- Joins the two rear ends of a split plastic cover on an unmanned helicopter, and lets them part for service.
- The roof halves meet at a ridge on the centre plane. Each falls away from it by 5° and is 1.2 mm thick.
- The latch stays on the right half and may use its underside up to 30 mm from the ridge.
- The left half is released by one M3 screw, 5 mm left of the ridge and square to that half. The screw reaches 4.8 mm below the skin.
- The ends are each sprung out by 25 mm whenever the cover comes off, often several times a day.
- Load: a few newtons of spring and air force; vibration.
- Nothing may stand above the roof except the screw's head.
- 100 a year.

The piece has to follow two roof faces that meet at 10° and hold a thread that is used daily. Printing in PA12 gives the angled shape without a tool.

A 2 mm plate, 16 mm long, lies flat under the left roof and bends down by 10° at the ridge. Its longer leg reaches 22 mm under the right half and offers about 350 mm² for adhesive. The short leg only backs up the left half, which lifts off freely.

Under the screw is a boss 8 mm across and 5 mm deep, with a 4 mm hole for a brass M3 insert. A thread cut straight into nylon would wear with this use. The boss keeps a 2 mm wall round the insert.

The model, in CadQuery:

```python
"""Canopy latch. Bonded under the starboard tail's roof; the port tail is screwed to it. The screw lies on z, and the ridge along x"""

import math
import cadquery as cq

DECK_CROWN = 5
LATCH_AT = (77, -5, 286)
LATCH, LATCH_BOSS = (16, 22, 2), (8, 5)  # length, reach under the other half and thickness; diameter and height
INSERT = (4, 4)

length, reach, thick = LATCH
ridge, drop = -LATCH_AT[1], reach * math.tan(math.radians(2 * DECK_CROWN))

piece = (
    cq.Workplane("YZ")
    .polyline([(-ridge, 0), (ridge, 0), (ridge + reach, -drop), (ridge + reach, -drop - thick), (ridge, -thick), (-ridge, -thick)])
    .close()
    .extrude(length / 2, both=True)
)
boss = cq.Workplane("XY").circle(LATCH_BOSS[0] / 2).extrude(-LATCH_BOSS[1])
bore = cq.Workplane("XY").circle(INSERT[0] / 2).extrude(-LATCH_BOSS[1])

result = piece.union(boss).cut(bore)
```
